A pump head plugs into its drive by a flat tang. This piece lies between tang and drive cup, and takes up small errors of alignment.

- Cup: 20 mm bore, 6.5 mm deep, with two holes in its floor, 4 mm across, 4 mm deep and 14 mm apart.
- Tang: 3.5 mm thick on a 10 mm round shaft. Its tip stops 0.7 mm above the cup's floor, and its round shoulder lies 7.2 mm above the floor.
- Play round the tang's thickness: 0.1 to 0.5 mm.
- Torque 0.3 N m running, 0.6 N m at stall, reversing.
- The head is pulled off and refitted by hand; this piece must stay in the cup.
- 0 to 40 °C, occasional water or ethanol.
- 3,000 a year.

The piece must carry torque yet give a little, so I choose polyurethane of 98 Shore A, the hard grade used in jaw couplings. Slot and dogs all lie along one direction, so it moulds in a simple two-part tool.

The disc is 20.3 mm across for a 20 mm cup, and this squeeze keeps it in place when the head is pulled off. At 6.2 mm thick it stays below the rim and 1 mm clear of the shaft's shoulder.

The slot is 4.0 mm wide, to allow for the press fit. The cup pushes each half inward by 0.15 mm, so toward the rim a 3.7 mm slot would close to about 3.4 mm, and the tang would bind by 0.1 mm where it needs at least 0.1 mm of play. The 4.0 mm slot closes to about 3.7 mm: that leaves about 0.2 mm of play near the rim, at most 0.5 mm at the floor, where the dogs hold the halves apart, and still 3 mm of material beside each dog. The slot is 14.5 mm long for a 10 mm tang, so the tang can also sit off centre along it. About 5.5 mm of tang is engaged. With pressure rising toward the tang's edges, the peak is about 7.5 MPa at stall and half that when running.

Two 4 mm dogs stand either side of the slot, with 3 mm of material between. Each carries 43 N at stall, or 3.4 MPa in shear. They are 3.5 mm long, so they cannot bottom in their holes.

CAD program (FreeCAD, mm):

```python
"""Coupler cushion. Its slot takes the head's 3.5 tang, and gives where the shafts are out of line. Two dogs key it to the coupler."""

import FreeCAD as App
import Part
from FreeCAD import Vector

COUPLER_SLOT = (14.5, 4.0)  # pressed into the cup, it closes to about 3.7 near the rim
CUP_D = 20
CUSHION_T = 6.2
DOGS = [(0, -7), (0, 7)]
DOG_D = 4
DOG_L = 4

length, width = COUPLER_SLOT
r = width / 2
x = length / 2 - r
slot = Part.Wire([
    Part.LineSegment(Vector(-x, -r, 0), Vector(x, -r, 0)).toShape(),
    Part.Arc(Vector(x, -r, 0), Vector(x + r, 0, 0), Vector(x, r, 0)).toShape(),
    Part.LineSegment(Vector(x, r, 0), Vector(-x, r, 0)).toShape(),
    Part.Arc(Vector(-x, r, 0), Vector(-x - r, 0, 0), Vector(-x, -r, 0)).toShape(),
])

cushion = Part.makeCylinder(CUP_D / 2 + 0.15, CUSHION_T)
cushion = cushion.cut(Part.Face(slot).extrude(Vector(0, 0, CUSHION_T)))

dog_h = DOG_L - 0.5
dogs = [Part.makeCylinder(DOG_D / 2, dog_h, Vector(dx, dy, -dog_h)) for dx, dy in DOGS]

result = cushion.multiFuse(dogs).removeSplitter()
Part.show(result)
```
